The nose of a robotic mower rolls on two swivelling wheels, and this is the tread that goes on each wheel's rigid core of glass-filled polypropylene. The core's rim is 42 mm wide, with an outer radius of 34 mm at the middle and 33.6 mm at its ends, where its edge goes down to 31 mm; the wheel's axis must run 40 mm above the ground. The bent rod that holds the wheel passes 42 mm above the axis and 34 mm to one side of the middle. Each wheel carries 20 N, with knocks of 60 N, turns on the spot on grass and paving, and must neither mark the paving nor creep off its core between -10 and 50 °C. That makes 200,000 a year.

Creeping off is prevented by moulding the tyre straight over the core: TPE bonds to the plastic and needs no fitting. It also wraps the rim, with lips 2 mm thick that reach 1.6 mm down over both ends.

The tread is about 6 mm thick at the middle and 46 mm wide, so that 20 N hardly sinks into a soft lawn. It is crowned, with the shoulders nearly 2 mm lower than the middle. On paving the wheel then stands on a narrow band and swivels with little scrubbing.

Each side has 36 cross grooves, 1.6 mm wide, and the two sides are staggered by half a pitch so that the wheel rolls evenly. The grooves are about 1 mm deep beside a plain 3 mm centre band and run out towards the shoulders. They open towards the sides, so a mould parted at the crown releases them without slides.

The part in CadQuery (millimetres):

```python
"""Caster tyre, built lying on its side: the wheel's axis is z, and the middle of the tread is at z = 0."""

import math
import cadquery as cq

CASTER_R = 40
CASTER_W = 46
CASTER_RIM = [(33.6, -21), (34, 0), (33.6, 21)]

half = CASTER_W / 2
shoulder_r = CASTER_R - 1.8
peak_r = CASTER_R + 0.3

# The tread slopes from its peak to the shoulders, with a 90 mm crown and 5 mm shoulder rounds
slope = math.atan2(peak_r - shoulder_r, half)
crown_leg = 90 * math.tan(slope)
crown_x = peak_r - crown_leg * math.sin(slope)
crown_z = crown_leg * math.cos(slope)
round_leg = 5 * math.tan((math.pi / 2 - slope) / 2)
round_x = shoulder_r + round_leg * math.sin(slope)
round_z = half - round_leg * math.cos(slope)

tyre = (
    cq.Workplane("XZ")
    .moveTo(32, -half)
    .lineTo(shoulder_r - round_leg, -half)
    .tangentArcPoint((round_x, -round_z), relative=False)
    .lineTo(crown_x, -crown_z)
    .tangentArcPoint((crown_x, crown_z), relative=False)
    .lineTo(round_x, round_z)
    .tangentArcPoint((shoulder_r - round_leg, half), relative=False)
    .lineTo(32, half)
    .lineTo(32, 21)
    .lineTo(*CASTER_RIM[2])
    .lineTo(*CASTER_RIM[1])
    .lineTo(*CASTER_RIM[0])
    .lineTo(32, -21)
    .close()
    .revolve(360, (0, 0, 0), (0, 1, 0))
)

# Tread grooves, widening by 0.6 degrees a side toward the shoulder
groove_length = half - 1.5
grow = groove_length * math.tan(math.radians(0.6))
groove = (
    cq.Workplane("XY", origin=(0, 0, 1.5))
    .rect(3.1, 1.6)
    .workplane(offset=groove_length)
    .rect(3.1 + 2 * grow, 1.6 + 2 * grow)
    .loft(ruled=True)
    .val()
)
grooves = (
    cq.Workplane("XY")
    .polarArray(CASTER_R + 0.45, 2.5, 360, 36)
    .eachpoint(lambda loc: groove.moved(loc))
)

# The other side's grooves are the same set turned over, so the two sides are staggered
result = tyre.cut(grooves).cut(grooves.rotate((0, 0, 0), (1, 0, 0), 180))
```
